In a sheet-steel power box, this wall parts two 30.5 kg batteries from the pump and charger, and holds fittings. The box is 644.2 mm wide inside, with 1.9 mm inner bend radii at the floor; its rims turn inward 177 mm above the floor. Battery cables cross over the wall. Seen from behind and measured from the floor's centre line, it carries a breaker 240 mm left and a fuse block 192 mm left, each fixed at heights of 88 and 148 mm. Two battery clamps fasten 154 mm to each side, 138 mm up. The lid's 267 N gas spring pushes on a tapped block on the front face, 93 mm right and 154 mm up; its M6 stud comes 3 mm through the block. When the truck brakes, the batteries push forward with about 600 N. 150 a year will be built.

The wall is a bulkhead as much as a partition, so it is 3.04 mm steel sheet, laser-cut flat and welded into the box across its full width. That stock stands up to the battery push and gives the pressed-in studs a firm hold.

It is 171 mm high and stops about 6 mm below the rims, leaving the space above free for cables. Its lower corners are cut off by 3 mm to clear the bends at the floor.

Four 4 mm holes take clinch studs for breaker and fuse block, and two 6 mm holes take those for the battery clamps. All point forward, so nothing sticks into the battery bay. One 8 mm hole behind the spring's block gives room to the end of its stud, which comes 3 mm through and so stays within the wall's thickness.

The part in OpenSCAD (millimetres):

```openscad
/* Divider. z = 0 lies 167 mm below the box's floor, and y = 0 on the floor's centre line; x points to the rear, and y to the right as seen from behind. */

$fn = 96;
eps = 0.01;

SHEET = 1.9;
WALL = 3.04;
BEND = 2 * SHEET;  // outside radius of the sheet's bends
RAIL_TOP = 165.1;
BOX_Y = 324;
BOX_TOP = 346;
FLOOR_Z = RAIL_TOP + SHEET;
HINGE = [BOX_Y + 2.8, BOX_TOP];  // y, z
BATTERY = [173, 306, 210];
BATTERY_Y = BATTERY[1] / 2 + 1;
CLAMP_Z = 305;
BREAKER = [-240, 285];  // y, z on the divider
FUSES = [-192, 285];
BREAKER_EAR = 30;
STAY_BASE = [HINGE[0] - 234, HINGE[1] - 25];
SIDES = [-1, 1];

EAR_STUDS = [for (p = [BREAKER, FUSES], side = SIDES) p + [0, side * BREAKER_EAR]];
CLAMP_AT = [for (side = SIDES) [side * BATTERY_Y, CLAMP_Z]];

// A wall across the inside of the tub.
module bulkhead_plate(t, top) {
    y = BOX_Y - SHEET;
    corners = [[y - 3, FLOOR_Z], [y, FLOOR_Z + 3], [y, top]];
    mirrored = [for (i = [len(corners) - 1:-1:0]) [-corners[i][0], corners[i][1]]];
    rotate([90, 0, 90])
        linear_extrude(t)
            polygon(concat(corners, mirrored));
}

// Holes of diameter d through the plate, at places given as y, z.
module holes(d, places) {
    for (p = places)
        translate([-eps, p[0], p[1]])
            rotate([90, 0, 90])
                cylinder(d = d, h = WALL + 2 * eps);
}

difference() {
    bulkhead_plate(WALL, BOX_TOP - 2 * BEND);
    holes(4, EAR_STUDS);
    holes(6, CLAMP_AT);
    holes(8, [STAY_BASE]);
}
```
